This is the frame of a burette clamp. Datum: rod axis z, plunger axis x, front −y. A 12.7 mm rod passes through. A cone of 15 degrees half angle, 27 mm across at z = 23.5 and 16.6 at z = 4, wedges round it under an M33 x 2 nut that reaches down to z = 15 (150 N). An M13 x 1 cap seats at x = 74. Behind it an 8.5 mm sleeve, 30.5 long, slides 33.5 mm; its top keyway is 1.6 wide, with its floor 3.2 from the axis. Its spring (5 mm inside) ends at x = 10. Two pads, with sockets 8.15 x 4.15 and 13.2 deep and a 3.15 hole through a 1.8 front wall, centre on x = 116, z = ±54.5, between y = ±7.5. Each takes 6 N along +x. Vertical 15 mm tubes enter from the front to x = 103. A finger pulls 30 N along +x beside the barrel. Acid drips; 30,000 a year.

Drips and volume point to polypropylene, injection moulded in one piece with side cores for the bores. The boss has a 13 mm foot bore below the 15 degree seat. At least 1.7 mm of wall stays under the M33 thread.

The tube fills the plane y = 0, so the pads hang on a C-arm behind it: a 4.5 mm web with a 3 mm rib round its back. At the root the web is 15 mm wide, and 6 N at 47 mm gives 282/170 = 1.7 MPa. Stiffness governs, hence rib and front beads. The tips are scooped to clear the glass.

The spring bore is drafted, while four rails and a key in it are parallel and leave the sleeve 0.2 mm of play. A 4.2 mm peg steadies the spring. Tenons of 8 x 4 mm key the pads, and their 3 mm studs are staked to 5 mm heads. The finger lug stands 10 mm proud; 30 N at its end, 9 mm above the root blend, makes 270/16.2 = 17 MPa.

The model, in CadQuery:

```python
"""Body. Boss, barrel and C-arm in one; until they are staked, the studs are plain pins."""

import math
import cadquery as cq

DRAFT, BORE_DRAFT = 1, 0.6
PLAY = 0.2  # of the running fits
BLEND = 1  # where barrel, lug and limbs grow out of the body
BOSS_D, BOSS_FOOT = 21, -16
FLARE_START, FLARE_END, FLARE_D = 2.5, 15, 28
BOSS_THREAD = 33
THREAD_START, BOSS_TOP, LEAD_IN = 16.5, 23.5, 0.8
BOSS_BORE = 13  # at the foot, where it keeps the clamp square on the rod
SEAT_D, SEAT_ANGLE = 27, 15  # mouth and half angle of the wedge's seat
BARREL_H, BARREL_W, BARREL_BEVEL, BARREL_END = 15.5, 16, 3.5, 69.5
SADDLE_START, SADDLE_END, SADDLE_SLOPE = 39, 68, 0.8
CORING_X, CORING_L, CORING_W, CORING_Y = (47.5, 60.5), 9, 9.5, 7.2  # pockets in the saddle's back, and their floor
SPIGOT_THREAD = 13
SPIGOT_END = 74
BORE_D, BORE_FLOOR, BORE_TAPER = 8.75, 10, 0.5  # the spring's bore at its floor
RAIL_W, RAIL_ANGLE = 1.2, 30  # four parallel rails in the bore guide the spring seat
KEY_W, KEY_Z = 1.4, 3.4  # a key along the bore's top keeps the jaw upright
PEG_D, PEG_L = 4.2, 14  # on the bore's floor, it keeps the spring straight
LUG_X, LUG_T, LUG_W, LUG_L, LUG_TAPER = 59.5, 3.9, 8.2, 11, 2.5
MARK_X, MARK_D, MARK_DEPTH = 13.5, 5.5, 0.3
ARM_FRONT, WEB_T = 9.5, 4.5
RIB_W, RIB_H = 3, 5.5  # a rib runs round the web's back
RIB_FALL_X, RIB_TIP_H = 80, 1.2  # from there on it falls to the tips
OUTER_X, OUTER_R = 100, 60
INNER_X, INNER_R = 105, 50
BEAD_W, BEAD_H, BEAD_END = 2.4, 1.2, 96
SCOOP_START, SCOOP_R = 97.5, 10  # a hollow before each pad clears tubes to 18
STUD_X, PAD_Z = 116, 54.5
TIP_SLOPE = 4  # degrees by which the outer edge falls to each tip
TIP_R, TENON_T, TENON_W, STUD_D = 4.5, 4, 8, 3
TIP_CORING_L, TIP_CORING_W, TIP_CORING_Y = 10, 4.4, 9.8  # a pocket behind each tenon, and its floor
HEAD_D, HEAD_H = 5, 1.2
ARM_Y, ARM_BACK = ARM_FRONT + WEB_T / 2, ARM_FRONT + WEB_T + RIB_H
PAD_LIP = 9
PAD_FRONT, PAD_BACK = -7.5, 7.5
PAD_WALL, PAD_PLAY = 1.8, 0.15
SLEEVE_D = 8.5


def tan(degrees):
    return math.tan(math.radians(degrees))


def seat_r(z):
    """Radius of the wedge's seat at height z."""
    return SEAT_D / 2 - (BOSS_TOP - z) * tan(SEAT_ANGLE)


def bore_r(z):
    """Radius of the boss's bore at height z."""
    return BOSS_BORE / 2 + (z - BOSS_FOOT) * tan(BORE_DRAFT)


THROAT_Z = (bore_r(0) - seat_r(0)) / (tan(SEAT_ANGLE) - tan(BORE_DRAFT))


def across(y, x=0, z=0):
    """A workplane at y that faces the front, with x to the right and z up."""
    return cq.Workplane("XZ", origin=(x, y, z))


def round_block(x, y, width, height, length, taper):
    """A block with round corners that narrows from y to the front."""
    inset = length * tan(taper)
    foot = cq.Sketch().rect(width, height).vertices().fillet(1.5)
    end = cq.Sketch().rect(width - 2 * inset, height - 2 * inset).vertices().fillet(1.5 - inset)
    return across(y, x).placeSketch(foot, end.moved(cq.Location((0, 0, length)))).loft()


def boss():
    """The sleeve round the rod, still solid."""
    crest = BOSS_THREAD / 2
    return (
        cq.Workplane("XZ")
        .polyline([(0, BOSS_FOOT), (BOSS_D / 2, BOSS_FOOT), (BOSS_D / 2, FLARE_START), (FLARE_D / 2, FLARE_END), (crest, THREAD_START),
                   (crest, BOSS_TOP - LEAD_IN), (crest - LEAD_IN, BOSS_TOP), (0, BOSS_TOP)])
        .close()
        .revolve(360, (0, 0, 0), (0, 1, 0))
        .faces("<Z").edges().fillet(0.6)
    )


def barrel():
    """The eight-sided barrel, still solid, with spigot, saddle and finger lug."""
    half_h, half_w = BARREL_H / 2, BARREL_W / 2
    flat = half_w - BARREL_BEVEL
    corner = [(flat, half_h - flat * tan(DRAFT)), (half_w, half_h - BARREL_BEVEL)]
    top = corner[::-1] + [(0, half_h)] + [(-y, z) for y, z in corner]
    part = (
        cq.Workplane("YZ")
        .polyline(top + [(-y, -z) for y, z in top])
        .close()
        .extrude(SPIGOT_END)
        .edges("|X").filter(lambda e: abs(e.Center().y) > 1).fillet(1.5)
    )
    # Spigot and shoulder
    crest = SPIGOT_THREAD / 2
    shoulder = (
        cq.Workplane("XY")
        .polyline([(SPIGOT_END, crest - 0.5), (SPIGOT_END, BARREL_W), (SADDLE_END, BARREL_W), (SADDLE_END, half_h + 1.8), (BARREL_END, half_h - 0.3),
                   (BARREL_END, crest), (SPIGOT_END - 0.5, crest)])
        .close()
        .revolve(360, (0, 0, 0), (1, 0, 0))
    )
    # Saddle: the back is square where it carries the arm
    length = SADDLE_END - SADDLE_START
    saddle = (
        across(0, (SADDLE_START + SADDLE_END) / 2)
        .rect(length, BARREL_H)
        .workplane(offset=-ARM_Y)
        .rect(length - 2 * SADDLE_SLOPE, BARREL_H + 2 * ARM_Y * tan(DRAFT))
        .loft(ruled=True)
    )
    # Finger lug
    lug = round_block(LUG_X, 1 - half_w, LUG_T, LUG_W, LUG_L, LUG_TAPER)
    lug_root = cq.selectors.BoxSelector((LUG_X - LUG_T, -half_w - 0.5, -LUG_W), (LUG_X + LUG_T, -half_w + 0.5, LUG_W))
    part = (
        part.cut(shoulder)
        .union(saddle)
        .union(lug)
        .edges(lug_root).fillet(BLEND)
        .faces("<Y").edges().fillet(0.8)
    )
    # Ejector mark
    return part.cut(across(-half_w, MARK_X).circle(MARK_D / 2).extrude(-MARK_DEPTH))


def bead(centre_x, radius):
    """An edge bead on the C-arm's front, with round ends."""
    reach = math.degrees(math.acos((centre_x - BEAD_END) / radius))
    high = WEB_T / 2 + BEAD_H
    root, crest = BEAD_W / 2, BEAD_W / 2 - high * tan(DRAFT)
    # The crest's corners are rounded by 1
    cut_back = tan(45 - DRAFT / 2)
    flat = crest - cut_back
    side_x = crest + cut_back * math.sin(math.radians(DRAFT))
    side_y = cut_back * math.cos(math.radians(DRAFT)) - high
    origin = (centre_x - radius, ARM_Y, 0)
    limb = (
        cq.Workplane("XY", origin=origin)
        .moveTo(-root, 0)
        .lineTo(-side_x, side_y)
        .radiusArc((-flat, -high), -1)
        .lineTo(flat, -high)
        .radiusArc((side_x, side_y), -1)
        .lineTo(root, 0)
        .close()
        .revolve(reach, (radius, 0, 0), (radius, 1, 0))
    )
    end = (
        cq.Workplane("XY", origin=origin)
        .moveTo(0, 0)
        .lineTo(0, -high)
        .lineTo(flat, -high)
        .radiusArc((side_x, side_y), -1)
        .lineTo(root, 0)
        .close()
        .revolve(180, (0, 0, 0), (0, -1, 0))
        .rotate((centre_x, 0, 0), (centre_x, 1, 0), reach)
    )
    return limb.union(end).mirror("XY", union=True)


def arm_outline(y, inset=0):
    """The C with its round tips, drawn at y."""
    outer, inner, tip = OUTER_R - inset, INNER_R + inset, TIP_R - inset
    sin, cos = math.sin(math.radians(TIP_SLOPE)), math.cos(math.radians(TIP_SLOPE))
    back_x, back_z = OUTER_X + outer * sin, outer * cos
    end_x, end_z = STUD_X + tip * sin, PAD_Z + tip * cos
    return (
        across(y)
        .moveTo(OUTER_X - outer, 0)
        .radiusArc((back_x, back_z), outer)
        .lineTo(end_x, end_z)
        .radiusArc((STUD_X, PAD_Z - tip), tip)
        .lineTo(INNER_X, inner)
        .radiusArc((INNER_X - inner, 0), -inner)
        .radiusArc((INNER_X, -inner), -inner)
        .lineTo(STUD_X, tip - PAD_Z)
        .radiusArc((end_x, -end_z), tip)
        .lineTo(back_x, -back_z)
        .radiusArc((OUTER_X - outer, 0), outer)
        .close()
    )


def arm_block(start, end, inset=0):
    """The C as a solid that narrows by the draft from start to end."""
    narrowed = inset + abs(end - start) * tan(DRAFT)
    wires = [arm_outline(start, inset).val(), arm_outline(end, narrowed).val()]
    return cq.Workplane(obj=cq.Solid.makeLoft(wires, True))


def c_arm():
    """A channel, open to the back and beaded in front. Each tip is scooped round the burette and has a tenon that keys its pad."""
    lip, end = STUD_X - PAD_LIP, STUD_X + TIP_R + 0.5
    channel = arm_block(ARM_BACK, ARM_BACK - RIB_H, RIB_W).faces("<Y").edges().fillet(0.8)
    scoop = (
        cq.Workplane("XY")
        .moveTo(SCOOP_START, ARM_FRONT)
        .radiusArc((lip, PAD_BACK), SCOOP_R)
        .lineTo(end, PAD_BACK)
        .lineTo(end, 0)
        .lineTo(0, 0)
        .lineTo(0, ARM_FRONT)
        .close()
        .extrude(2 * OUTER_R, both=True)
    )
    rib_fall = (
        cq.Workplane("XY")
        .polyline([(RIB_FALL_X, ARM_BACK), (end, ARM_BACK - RIB_H + RIB_TIP_H), (end, ARM_BACK)])
        .close()
        .extrude(2 * OUTER_R, both=True)
    )
    tenon_l = PAD_BACK - PAD_FRONT - PAD_WALL - PAD_PLAY
    inset = tenon_l * tan(BORE_DRAFT)
    tenons = (
        across(PAD_BACK, STUD_X, PAD_Z)
        .slot2D(TENON_W, TENON_T, 90)
        .workplane(offset=tenon_l)
        .slot2D(TENON_W - 2 * inset, TENON_T - 2 * inset, 90)
        .loft()
        .mirror("XY", union=True)
    )
    return (
        arm_block(ARM_Y, PAD_BACK - 1)
        .union(arm_block(ARM_Y, ARM_BACK))
        .cut(channel)
        .cut(scoop)
        .cut(rib_fall)
        .union(bead(OUTER_X, OUTER_R - BEAD_W / 2 - 0.1))
        .union(bead(INNER_X, INNER_R + BEAD_W / 2 + 0.1))
        .union(tenons)
    )


def rod_room():
    """The wedge's seat, and the bore under it with a lead-in for the rod."""
    waist = BOSS_FOOT + LEAD_IN
    return (
        cq.Workplane("XZ")
        .polyline([(0, BOSS_FOOT), (bore_r(waist) + LEAD_IN, BOSS_FOOT), (bore_r(waist), waist), (bore_r(THROAT_Z), THROAT_Z),
                   (SEAT_D / 2, BOSS_TOP), (0, BOSS_TOP)])
        .close()
        .revolve(360, (0, 0, 0), (0, 1, 0))
    )


def cone(start, start_r, end, end_r):
    """A cone on the barrel's axis."""
    return (
        cq.Workplane("XY")
        .polyline([(start, 0), (start, start_r), (end, end_r), (end, 0)])
        .close()
        .revolve(360, (0, 0, 0), (1, 0, 0))
    )


def spring_room():
    """The barrel's bore. It is drafted, but its rails and key are parallel, so the spring seat fits alike over the whole stroke."""
    depth, floor = SPIGOT_END - BORE_FLOOR, (BORE_FLOOR, 0, 0)
    mouth, rail = BORE_D / 2 + depth * tan(BORE_TAPER), (SLEEVE_D + PLAY) / 2
    room = cone(BORE_FLOOR, BORE_D / 2, SPIGOT_END, mouth)
    for angle in (RAIL_ANGLE, -RAIL_ANGLE):
        rails = (
            cq.Workplane("YZ", origin=floor)
            .polarArray(rail, angle, 360, 2)
            .rect(2, RAIL_W, centered=(False, True))
            .extrude(depth)
        )
        room = room.cut(rails)
    key = cq.Workplane("YZ", origin=floor).moveTo(0, KEY_Z).rect(KEY_W, 2, centered=(True, False)).extrude(depth)
    # Lead-in on the rails, and the spring's peg
    lead_in = cone(SPIGOT_END - 2 * LEAD_IN, rail - 0.1, SPIGOT_END, mouth - 0.1)
    peg = (
        cone(BORE_FLOOR, PEG_D / 2, BORE_FLOOR + PEG_L, PEG_D / 2 - PEG_L * tan(DRAFT))
        .faces(">X").edges().fillet(1.5)
    )
    return room.cut(key).union(lead_in).cut(peg)


def back_pockets():
    """They core the saddle and the arm's tips from behind."""
    depth = ARM_BACK - TIP_CORING_Y
    inset = depth * tan(DRAFT)
    pockets = (
        across(ARM_BACK, STUD_X + TIP_CORING_W / 2 - TIP_CORING_L / 2, PAD_Z)
        .slot2D(TIP_CORING_L, TIP_CORING_W)
        .workplane(offset=depth)
        .slot2D(TIP_CORING_L - 2 * inset, TIP_CORING_W - 2 * inset)
        .loft()
        .faces("<Y").edges().fillet(0.8)
        .mirror("XY", union=True)
    )
    for x in CORING_X:
        coring = round_block(x, ARM_BACK, CORING_L, CORING_W, ARM_BACK - CORING_Y, DRAFT)
        pockets = pockets.union(coring.faces("<Y").edges().fillet(0.8))
    return pockets


staked = True

proud = 0 if staked else HEAD_H * (HEAD_D / STUD_D) ** 2
studs = [(STUD_X, PAD_Z), (STUD_X, -PAD_Z)]

# The barrel's root on the boss
barrel_root = cq.selectors.BoxSelector((5, -9, -8), (12.5, 9, 8))
body = boss().union(barrel()).edges(barrel_root).fillet(BLEND).union(c_arm())

# A cove between the beads, where each limb leaves the saddle
cove_l, cove_h = INNER_X - INNER_R - OUTER_X + OUTER_R - BEAD_W, BARREL_H + 2 * BLEND
cove = (
    cq.Workplane("YZ", origin=(OUTER_X - OUTER_R + BEAD_W / 2 + 0.5, ARM_FRONT - BLEND, 0))
    .rect(2 * BLEND, cove_h, centered=(False, True))
    .extrude(cove_l)
    .pushPoints([(0, cove_h / 2), (0, -cove_h / 2)])
    .circle(BLEND + 0.05)
    .cutBlind(cove_l)
)
body = body.union(cove).cut(rod_room()).cut(spring_room()).cut(back_pockets())

body = body.union(across(PAD_FRONT + 2 * PAD_WALL).pushPoints(studs).circle(STUD_D / 2).extrude(2 * PAD_WALL + proud))
if staked:
    heads = across(PAD_FRONT).pushPoints(studs).circle(HEAD_D / 2).extrude(HEAD_H)
    body = body.union(heads.faces("<Y").edges().fillet(0.4))

result = body
```
